Design a light arm that holds a mist head out from a swivel; a small lift raises it, so grams count. Zero is the swivel axis at the fixed lid's top; x runs out along the arm. We need 60 a year, for wet outdoor use.

- Shaft: 8 mm stem up to z 17.8, 2 mm cross pin at z 14.5.
- Lid: a seal boss 16 mm across and 1 mm high, and a stop sector of 85°, radius 6.5 to 13, 4 mm high, on the −x side. The arm must meet it at 95° either way, with up to 3 N m.
- Head: a moulded cross centred at x 156, z 22. A 9.5 mm branch points down. Its hose barb runs inward from x 142 to 128, with a clamp 9.4 mm across. Cable ties, 2.5 × 1 mm, hold it.
- The 9 mm hose comes back along the arm's top at z 20.

If the head catches under a wire, 36 N acts at x 200.

A beam 12 mm wide and 11 mm high is enough. Where its root gusset ends, the snag gives 36 × 188/242 = 28 MPa, against about 48 for sintered PA12. I print it from nylon powder, because foot, stop and head seat all differ in shape and a mould would not pay for 60 a year. Only the stem's seat is bored, 0.06 mm under size for a press fit, and the pin locks it.

The top steps down toward the head to make room for the clamp on the barb. The last part is 6 mm high. A hollow in the end takes the cross's lower branch, and a slot behind it takes the tie; there the snag gives at most 36 × 55/64 = 31 MPa, a little more than at the root.

A 12 mm riser under the beam clears the lid's stop. A sector of 85° on the foot points along the arm, so it meets its partner after 95° both ways. It reaches down outside the seal boss with 0.5 mm to spare and slopes up into the riser.

CAD program (CadQuery, mm):

```python
"""Arm. Its origin is on the swivel axis, 1.5 mm above the lid's top: take 1.5 from the brief's z to get z here."""

import cadquery as cq

print_play = 0.4
swivel_bearing = (17, 26, 5)  # 6803 in stainless
rod_edge = 0.3
block_z = 390.5
block_h = 24.5
block_lid_t = 10
block_joint = block_z + block_h
block_top, swivel_top = block_joint + block_lid_t, block_joint + swivel_bearing[2]
swivel_stop = 95
lug_r, stop_lug_h, lug_rise, lug_angle = 13, 4, 3.5, 180 - swivel_stop  # a sector of the arm's foot meets a like one on the lid at each stop
swivel_seal = (8, 12, 3)
seal_boss_d = 16
seal_boss_h = 1
seat_press = 0.06  # of a bearing or stem in bored nylon
collar_t = 1.8
stem_d = swivel_seal[0]
stem_l = 21
pin_d = 2
arm_w, arm_h, arm_top, arm_heel, riser_d, gusset_r, arm_gap = 12, 11, 445, 7.5, 12, 6, 0.5
arm_z, stem_top = block_top + seal_boss_h + arm_gap, swivel_top + collar_t + stem_l
arm_mid = arm_top - arm_h / 2
head_reach, head_z, head_neck = 156, 447, 14
branch_d = 9.5
barb_l = 14
clamp_bore = 8.4
clamp_t = 0.5
arm_l, arm_ramp_l, arm_seat_h = head_reach - 2, 15, 6  # its end steps down under the cross
barb_seat_z = head_z - clamp_bore / 2 - clamp_t
tie_w = 2.5
tie_t = 1
tie_slot_x = 146

under, top = arm_top - arm_h - arm_z, arm_top - arm_z
barb_root, barb_seat = head_reach - head_neck, barb_seat_z - arm_z
skirt, lug_top = seal_boss_d / 2 + arm_gap, block_top + stop_lug_h - arm_z

beam = (
    cq.Workplane("XY")
    .box(arm_heel + arm_l, arm_w, arm_h, centered=(False, True, False))
    .translate((-arm_heel, 0, under))
    .edges("|X")
    .fillet(1)
)
riser = cq.Workplane("XY").circle(riser_d / 2).extrude(under)

gusset_x = riser_d / 2 + gusset_r - 0.5
gusset = (
    cq.Workplane("XZ")
    .polyline([(0, under - gusset_r), (gusset_x, under - gusset_r), (gusset_x, under), (0, under)])
    .close()
    .extrude(3.5, both=True)
    .cut(
        cq.Workplane("XZ")
        .moveTo(gusset_x, under - gusset_r - 0.2)
        .circle(gusset_r)
        .extrude(arm_w, both=True)
    )
)

lug = (
    cq.Workplane("XZ")
    .polyline([
        (0, 0),
        (skirt, 0),
        (skirt, -seal_boss_h),
        (lug_r, -seal_boss_h),
        (lug_r, lug_top),
        (riser_d / 2 - 1, lug_top + lug_rise),
        (0, lug_top + lug_rise),
    ])
    .close()
    .revolve(lug_angle, (0, 0), (0, 1))
    .rotate((0, 0, 0), (0, 0, 1), -lug_angle / 2)
)

stem_r, stem_h = (stem_d - seat_press) / 2, stem_top - arm_z
stem_bore = (
    cq.Workplane("XZ")
    .polyline([(0, 0), (stem_r + rod_edge, 0), (stem_r, rod_edge), (stem_r, stem_h), (0, stem_h)])
    .close()
    .revolve(360, (0, 0), (0, 1))
)
pin_hole = cq.Workplane("XZ").moveTo(0, arm_mid - arm_z).circle(pin_d / 2).extrude(arm_w / 2, both=True)

steps = (
    cq.Workplane("XZ")
    .polyline([
        (barb_root - barb_l - arm_ramp_l, top),
        (barb_root - barb_l, barb_seat),
        (barb_root, barb_seat),
        (barb_root, under + arm_seat_h),
        (arm_l, under + arm_seat_h),
        (arm_l, top),
    ])
    .close()
    .extrude(arm_w, both=True)
)
branch_seat = cq.Workplane("XY").moveTo(head_reach, 0).circle(branch_d / 2).extrude(top)  # the seat of the cross's lower branch
tie_slot = (
    cq.Workplane("XZ")
    .moveTo(tie_slot_x - (tie_t + print_play) / 2, under + arm_seat_h / 2)
    .rect(tie_t + print_play, tie_w + print_play)
    .extrude(arm_w / 2, both=True)
)

result = (
    beam.union(riser)
    .union(gusset)
    .union(lug)
    .cut(stem_bore)
    .cut(pin_hole)
    .cut(steps)
    .cut(branch_seat)
    .cut(tie_slot)
)
```
